- Job: hinge end of a drone's folding rotor arm. Datum: the pivot, an M4 screw. In flight the arm rises 6°.
- Arm tube: 25 mm outside, axis 20 mm above the pivot, starting 8 mm out. It has a 3.1 mm hole on top, 18 mm from its end.
- Bracket: two 6 mm cheeks, 23 mm apart. Their upright front edges, 0.75 mm inboard, run from pivot height to 35 mm above and stop the raised arm.
- Top plate: 35 to 37 mm above, ending 1.75 mm inboard.
- Lock: a hook turning about an upright axis 13.75 mm inboard, inner face at 19.5 mm radius, with 7 mm of room above the plate.
- Folded arm: hangs straight down on a 10 mm rubber roller, 6.4 mm inboard and 17.3 mm below.
- Leads: two of 3.7 mm and one of 1.8 mm, in a 20 mm grommet at the tube's end.
- Loads: 25 N upwards at 360 mm; 20 N there when folded.
- 320 a year.

Flange, hook lip, pivot lug and tube socket all face different ways. A mould would need several slides, so I print the root in nylon powder.

Thrust makes 25 N × 360 mm = 9 N·m. A flange 32 mm wide, 24 mm high and 7 mm thick takes it on the cheeks' front edges. About 24 mm above the pivot that is 375 N, over some 200 mm² of contact: roughly 2 MPa. A crowned lip, standing 6.5 mm above the top plate, hangs in the hook on the ground.

The lug is 22.6 mm wide, which leaves 0.2 mm at each cheek, and its edges are chamfered to lead it in. The gusset's underside slopes 12.5° to the tube, so it lies flat on the roller when the arm hangs. There 20 N at the motor becomes 465 N at a 15.5 mm lever, spread over the roller's length.

The tube is bonded 36 mm deep in a 25.4 mm bore with a 2.3 mm wall, and riveted. A 19 mm passage grips the grommet. Shallow recesses lighten both flanks.

CAD program (build123d, mm):

```python
"""Arm root. The origin is the pivot; x runs along the tube, so the bracket's upright leans 6° towards +x here."""

from math import cos, radians, sin, tan
from build123d import *

M4_CLEAR = 4.3
LEAD_IN = 0.5
BOND_PLAY = 0.4
BOARD_Z, BOARD_T, HUB_GAP, PLATE_T = 439, 2, 40, 2
FLOOR_Z = BOARD_Z + BOARD_T
ROOF_Z = FLOOR_Z + HUB_GAP
PIVOT_R, PIVOT_Z, STOP_R = 337.5 / 2, FLOOR_Z + 5, 168
DIHEDRAL = 6
LUG_R = 5
GUSSET_RISE = 12.5
LOCK_R = 155
LIP_R = 19.5
LIP_CROWN = 13
LIP_H = 6.5
LIP_W = 18
TUBE_D = 25
TUBE_Z = 20
TUBE_START = 8
RIVET_IN = 18
RIVET_D = 3
SLEEVE_D, ROOT_L, ROOT_W, CABLE_WAY = 30, 44, 22.6, 19


def polar(radius, angle):
    return radius * cos(radians(angle)), radius * sin(radians(angle))


def frame(origin, z_dir=(0, 0, 1), x_dir=None):
    return Location(Plane(origin, x_dir=x_dir, z_dir=z_dir))


HINGE = Pos(PIVOT_R, 0, PIVOT_Z) * Rot(0, -DIHEDRAL, 0)


def rounded(radius, *points):
    with BuildSketch(mode=Mode.PRIVATE) as shape:
        Polygon(*points, align=None)
        fillet(shape.vertices(), radius)
    return shape.sketch


level = HINGE.inverse()
recess = rounded(1, (9, -1), (34, 5.5), (34, 7.5), (9, 7.5))
sole = polar(LUG_R, GUSSET_RISE - 90)
with BuildPart() as root:
    with BuildSketch(Plane.YZ.offset(-2)):
        with Locations((0, TUBE_Z)):
            Circle(SLEEVE_D / 2)
    extrude(amount=ROOT_L + 2)
    stop_face = Plane(level * Location(Plane.YZ.offset(STOP_R)))
    split(bisect_by=stop_face)
    with BuildSketch(stop_face):  # flange that bears on the cheeks
        with Locations((0, ROOF_Z - 11)):
            RectangleRounded(SLEEVE_D + 2, 24, 5)
    extrude(amount=7)
    with BuildSketch(Plane(level * Pos(LOCK_R, 0, ROOF_Z))) as lip:  # crowned lip for the hook
        with Locations((LIP_R - LIP_CROWN, 0)):
            Circle(LIP_CROWN)
        with Locations((STOP_R - LOCK_R + 5, 0)):
            Rectangle(10, LIP_W, mode=Mode.INTERSECT)
        fillet(lip.vertices().group_by(Axis.X)[1], 1.2)
    extrude(amount=PLATE_T + LIP_H)
    with BuildPart() as gusset:  # with the pivot lug and its heel; the chamfers lead it into the bracket
        with BuildSketch(Plane.XZ):
            Polygon(sole, (ROOT_L - 1, sole[1] + (ROOT_L - 1 - sole[0]) * tan(radians(GUSSET_RISE))), (ROOT_L - 1, 13), (2, 13), (-3, 3), align=None)
            Circle(LUG_R)
            with Locations((-1, -LUG_R)):
                Rectangle(3, 5)
        extrude(amount=ROOT_W / 2, both=True)
        flanks = gusset.edges().group_by(Axis.Y)
        chamfer(flanks[0] + flanks[-1], LEAD_IN)
    with BuildSketch(Plane.XZ.offset(ROOT_W / 2), Plane.XZ.offset(3 - ROOT_W / 2)):
        add(recess)
    extrude(amount=-3, mode=Mode.SUBTRACT)
    with Locations(frame((ROOT_L, 0, TUBE_Z), (1, 0, 0))):
        CounterSinkHole((TUBE_D + BOND_PLAY) / 2, (TUBE_D + BOND_PLAY) / 2 + LEAD_IN, ROOT_L - TUBE_START, 90)
        Hole(CABLE_WAY / 2)
    with Locations(Plane.XZ):
        Hole(M4_CLEAR / 2)
    with Locations((TUBE_START + RIVET_IN, 0, TUBE_Z + SLEEVE_D / 2)):
        Hole(RIVET_D / 2 + 0.15, 5)

result = root.part
```
